The hollow cast arm of a robot has a square window in its outer wall, with cables moving behind it. The window needs a cover.

- The window sits in a recess 5 mm deep. The recess floor is 127.8 mm square with corners of about 9.4 mm radius, and its sides lean outward.
- The opening in the middle of that floor is 98.5 mm square.
- The cover must lie below the arm's surface, so that nothing catches on it.
- It carries no load beyond a hand's push, but the arm swings and brakes hard and the cover must not rattle.
- The recess is left as cast.
- Dust and splashes outside.
- 1,500 a year.

Nothing loads this cover, so a plain plastic plate will do. I cut it by laser from 3 mm ABS, which needs no tool.

At 126 mm square with 9 mm corners it has 0.9 mm of room on each side in the recess, enough for an as-cast edge. It rests on nearly 14 mm of floor all round the opening. That is a broad enough band for adhesive, which stops rattling and closes the gap to dust without screws or tapped holes in the casting.

With 3 mm of plate in a 5 mm recess, its face lies 2 mm below the arm's surface.

The part in OpenSCAD (millimetres):

```openscad
// Window cover.

$fn = 96;

WINDOW = 126;
WINDOW_T = 3;
CORNER_R = 9;

module rounded_square(size, r) {
    offset(r = r)
        square(size - 2 * r, center = true);
}

module window_cover() {
    linear_extrude(height = WINDOW_T)
        rounded_square(WINDOW, CORNER_R);
}

window_cover();
```
